To take the play out of a sliding guide, a small spring pushes this part through a 3.4 mm hole in a bronze bush's 1 mm wall and onto the rod inside. The spring is 3.2 mm outside and 2.0 mm inside, is 5 mm long when free and 4 mm long in use, where it gives 21 N. It stands in an M4 hole behind the bush, with a set screw on its far end. The same part serves 10 mm rods, 6 mm rods and one 10 mm rod with a flat, all hardened and ground. They slide at up to 2 mm/s over 80 mm, often without oil and with saline about. The flat bears a scale, whose V-cut ticks, 0.15 mm deep, 0.3 mm wide and 1 mm apart, pass under this part. An instrument has six, so 1,200 a year.

Acetal slides dry on ground steel, doesn't swell much in saline and wears before the rod does. It turns cleanly from rod, so no mould is needed.

The head is 3.2 mm across, which leaves 0.1 mm all round in the bush's hole. The M4 hole, through which it goes in, is tighter: its core can be as small as 3.24 mm, so the head is turned to 3.2 mm at most. It is 2 mm thick, twice the wall, so the hole guides it and there is still thickness to wear away.

Its face is plain. On the flat rod it bears on a land 2.6 mm across inside the chamfer, and 21 N on 5.3 mm² is 4 N/mm². The scale's ticks take up to 1.3 mm² of that land, which makes it 5.3 N/mm², still little for acetal. Their edges must be free of burrs, or they scrape the face. On the round rods it starts on a line and beds in, while the spring follows. The spring loses 2.1 N for each 0.1 mm: to bed in right across on a 6 mm rod takes 0.3 mm and leaves 15 N, so the set screw is then turned in by as much.

Behind the head a stem 1.8 mm across and 2 mm long stands inside the spring and keeps it central. Half of the spring's 4 mm stays free beyond it, so the stem can't meet the set screw. The face and the stem's end have 0.3 mm chamfers.

The part in CadQuery (millimetres):

```python
"""Jaw. z = 0 lies on the rod; the stem holds the spring."""

import cadquery as cq

JAW_D = 3.2
JAW_T = 2
JAW_STEM_D = 1.8
JAW_STEM_L = 2

jaw = (
    cq.Workplane("XY")
    .circle(JAW_D / 2)
    .extrude(JAW_T)
    .faces("<Z")
    .edges()
    .chamfer(0.3)
)
stem = (
    cq.Workplane("XY", origin=(0, 0, JAW_T))
    .circle(JAW_STEM_D / 2)
    .extrude(JAW_STEM_L)
    .faces(">Z")
    .edges()
    .chamfer(0.3)
)

result = jaw.union(stem)
```
